Two motors share one wheel in the first stage of a field robot's gearbox. Their 17-tooth pinions, module 0.6, turn at up to 10,500 rpm with 0.07 N m each, on centres 26.7 mm from the wheel's axis. Along that axis, from the gearbox's middle, the pinions reach from 3 to 9 mm. The wheel sits on an 8 mm shaft, against a shoulder at -1.5 mm, with a 2 mm dowel at +1 mm. A bearing starts at +10 mm, and the case leaves a 45.6 mm bore. A second shaft runs 28 mm away; its 44 mm gear ends at -2 mm and that gear's 14 mm hub at +3 mm. The gears run dry. Two wheels a year are wanted.

The centre distance fixes the teeth: 2 × 26.7/0.6 - 17 = 72. Each pinion pushes with 0.07 N m / 5.1 mm = 14 N, which bends a 5.5 mm wide tooth with about 10 MPa. Acetal carries that, runs dry on metal pinions and stays quiet at this speed.

The neighbours decide where material can go. The toothed rim lies from 3.5 to 9 mm, so it passes the other gear's hub by 0.5 mm and the bearing by 1 mm. A 14 mm hub fills the space from -1.5 to 3.5 mm, beside the other gear.

The dowel crosses the middle of this hub. At 0.59 N m it presses on the acetal with about 9 MPa; a set screw would creep loose in plastic.

The blank is turned and its bore reamed to 8 mm, then the teeth are hobbed on that bore, so they run true. They are cut with 0.08 mm of backlash.

CAD program (FreeCAD, mm):

```python
"""Spur wheel."""

import math
import FreeCAD as App
import Part
from FreeCAD import Vector

PIN_FIT = 1.98
EDGE = 0.3  # lead-in chamfer
SHOULDER_D = 8  # the shaft under the wheel, and so the wheel's bore
FAST_M = 0.6
SPUR_Z = 72
BACKLASH = 0.08
FAST_FACE = (3.5, 9)
GEAR_HUB_D, GEAR_HUB_L, GEAR_PIN_AT = 14, 5, 1
X, Z = Vector(1, 0, 0), Vector(0, 0, 1)


def sin(degrees):
    return math.sin(math.radians(degrees))


def cos(degrees):
    return math.cos(math.radians(degrees))


def boss(d, start, end):
    return Part.makeCylinder(d / 2, (end - start).Length, start, end - start)


def seat(d, mouth, floor, lead_in=EDGE):
    """A bore with a lead-in at its mouth."""
    cone = Part.makeCone(d / 2 + lead_in, d / 2, lead_in, mouth, floor - mouth)
    return [boss(d, mouth, floor), cone]


def cross_hole(d, at, way=X):
    return boss(d, Z * at - way * 20, Z * at + way * 20)


def flank(module, teeth, height):
    """Half the angle, in degrees, that an involute tooth covers at that height above the pitch circle."""
    pitch_r = module * teeth / 2
    pressure = math.acos(min(1, pitch_r * cos(20) / (pitch_r + height)))
    involute = lambda a: math.tan(a) - a
    return math.degrees((math.pi * module - 2 * BACKLASH) / 4 / pitch_r + involute(math.radians(20)) - involute(pressure))


def spur_teeth(module, teeth, at):
    """A spur gear's outline at that height, with a tooth on +x."""
    pitch_r = module * teeth / 2
    root = -1.25 * module
    heights = [root + (module - root) * k / 4 for k in range(5)]
    spot = lambda height, angle: Vector((pitch_r + height) * cos(angle), (pitch_r + height) * sin(angle), at)
    wide = flank(module, teeth, root)
    tip = flank(module, teeth, module)
    edges = []
    for middle in (360 * k / teeth for k in range(teeth)):
        rise, fall = Part.BSplineCurve(), Part.BSplineCurve()
        rise.interpolate([spot(h, middle - flank(module, teeth, h)) for h in heights])
        fall.interpolate([spot(h, middle + flank(module, teeth, h)) for h in reversed(heights)])
        top = Part.Arc(spot(module, middle - tip), spot(module, middle), spot(module, middle + tip))
        gap = Part.Arc(spot(root, middle + wide), spot(root, middle + 180 / teeth), spot(root, middle + 360 / teeth - wide))
        edges += [curve.toShape() for curve in (rise, top, fall, gap)]
    return Part.Face(Part.Wire(edges))


wheel = spur_teeth(FAST_M, SPUR_Z, FAST_FACE[0]).extrude(Z * (FAST_FACE[1] - FAST_FACE[0]))
wheel = wheel.fuse(boss(GEAR_HUB_D, Z * (FAST_FACE[0] - GEAR_HUB_L), Z * FAST_FACE[0])).removeSplitter()
for tool in seat(SHOULDER_D, Z * (FAST_FACE[0] - GEAR_HUB_L), Z * FAST_FACE[1]):
    wheel = wheel.cut(tool)
wheel = wheel.cut(cross_hole(PIN_FIT, GEAR_PIN_AT))

result = wheel
Part.show(result)
```
